Cooling air enters an instrument through a narrow slot in each half of its cast front. A strip behind each slot has to let the air in and keep objects out.
- x is measured from the cabinet's middle, z from the bench. The slot is 6 mm wide, with a few cross webs. Its centreline starts at x 126 on z 193, turns upward with a radius of 54 mm and follows x 211 to z 904.
- The other half's slot follows the mirrored line and is closed from z 417 to 677. One part must serve both.
- The strip lies on the flat inner face of the front and covers the slot's whole length. Beyond x 219 the face curves back into the side. Nothing 5 mm thick may pass.
- Bosses 12 mm across stand at x 196, z 400 and 860.  The top wall's inner face is at z 910.
- 9 mm is free behind the face.
- It carries no load and meets 70% ethanol during cleaning.
- 400 strips a year.

With no load to carry, 1 mm aluminium sheet is enough, and a laser cuts the curved outline and the holes in one operation.

The strip is 14 mm wide, so it has a 4 mm land on each side of the slot for the adhesive. Its inner edge on the upright run lies at x 204, 2 mm clear of the bosses. Its outer edge, at x 218, stays 1 mm short of the curve. At the ends it overlaps the slot by 3 and 4 mm, and still stops 2 mm short of the top wall.

The 110 holes are 4.5 mm across, which stops a 5 mm object. They sit 0.75 mm inside the slot's edges, so none of them breaks into the glued lands. At a pitch of 7 mm the webs between them are 2.5 mm. Their area adds up to 110 x π/4 x 4.5² = 1,750 mm², of which the slot's closed stretches cover a part.

The strip is flat and cut straight through. Turned over, it fits the other half of the front.

The part in CadQuery (millimetres):

```python
"""Vent strip."""

import cadquery as cq

VENT_X = 211
VENT_Z = 193
VENT_R = 54
VENT_TOP = 904
GRILLE_HALF = 126
MESH_PITCH = 7


def upright(y):
    """A workplane in x and z; it is extruded toward the front."""
    return cq.Workplane("XZ", origin=(0, y, 0))


def vent_band(plane, wide):
    """The strip's outline: a band along the slot's centreline."""
    grow = wide / 2
    outer, inner = VENT_R + grow, VENT_R - grow
    return (
        plane.moveTo(GRILLE_HALF - 3, VENT_Z - grow)
        .lineTo(VENT_X - VENT_R, VENT_Z - grow)
        .tangentArcPoint((outer, outer))
        .lineTo(VENT_X + grow, VENT_TOP + 4)
        .lineTo(VENT_X - grow, VENT_TOP + 4)
        .lineTo(VENT_X - grow, VENT_Z + VENT_R)
        .tangentArcPoint((-inner, -inner))
        .lineTo(GRILLE_HALF - 3, VENT_Z + grow)
        .close()
    )


def make_vent_strip():
    row = (
        cq.Workplane("XY")
        .moveTo(GRILLE_HALF + 3, VENT_Z)
        .lineTo(VENT_X - VENT_R, VENT_Z)
        .tangentArcPoint((VENT_R, VENT_R))
        .lineTo(VENT_X, VENT_TOP - 3)
        .wire()
        .val()
    )
    count = int(row.Length() / MESH_PITCH)
    holes = [row.positionAt(k / count).toTuple()[:2] for k in range(count + 1)]
    return vent_band(upright(0.5), 14).pushPoints(holes).circle(2.25).extrude(1)


result = make_vent_strip()
```
